Design the hub that holds a welded stainless fan wheel of about 0.7 kg on a motor's hanging shaft, at 1350 rpm and up to 2.8 Nm, in moist air of up to 200 °C. Heights are from the top face of the wheel's upper disc, which is 1.5 mm thick with a 24.2 mm bore: the 14 mm shaft comes down through it and ends 6 mm below, and has a flat, 6 mm from its axis and 12 mm high, centred at 10 mm. The fixed sleeve round the shaft, 25 mm outside, ends at 23.5 mm and must be cleared by 3 mm or more. The wheel must run true and come off for service; 600 a year.

The wheel must run true on the shaft and still come off, so the hub is a turned collar of stainless steel 304, welded to the disc and held on the shaft by one M6 set screw.

A 24 mm spigot, 3 mm long, centres it in the disc. The 32 mm shoulder above rests on the disc with a ring 4 mm wide, which sets the two square for welding.

Above the disc the hub is 20 mm high. That leaves 3.5 mm to the sleeve, and with the spigot it gives the shaft 23 mm of bore to align the wheel.

The set screw sits at mid-height, opposite the shaft's flat, so torque isn't left to friction alone. The wall there is 9 mm, all of it thread, and a 10 mm screw ends flush, with nothing projecting as it spins.

Bore and thread are finished in a jig after welding, so weld distortion doesn't tilt the wheel. Then the wheel is balanced.

CAD program (OpenSCAD, mm):

```openscad
// Impeller hub.

$fn = 96;

hub_d = 32;
hub_h = 20;
hub_spigot = 24;
spigot_h = 3;
set_screw_d = 6;
shaft_d = 14;

bore = shaft_d / 2;
spigot = hub_spigot / 2;

// A turned piece on the motor shaft, with an M6 set screw.
module shaft_collar(outline) {
    difference() {
        rotate_extrude()
            polygon(concat(outline, [
                [hub_d / 2, hub_h - 1],
                [hub_d / 2 - 1, hub_h],
                [shaft_d / 2 + 0.5, hub_h],
                [shaft_d / 2, hub_h - 0.5]
            ]));
        translate([0, 0, hub_h / 2])
            rotate([90, 0, 0])
                cylinder(d = set_screw_d, h = hub_d);
    }
}

shaft_collar([
    [bore, 0.5 - spigot_h],
    [bore + 0.5, -spigot_h],
    [spigot - 0.5, -spigot_h],
    [spigot, 0.5 - spigot_h],
    [spigot, 0],
    [hub_d / 2, 0]
]);
```
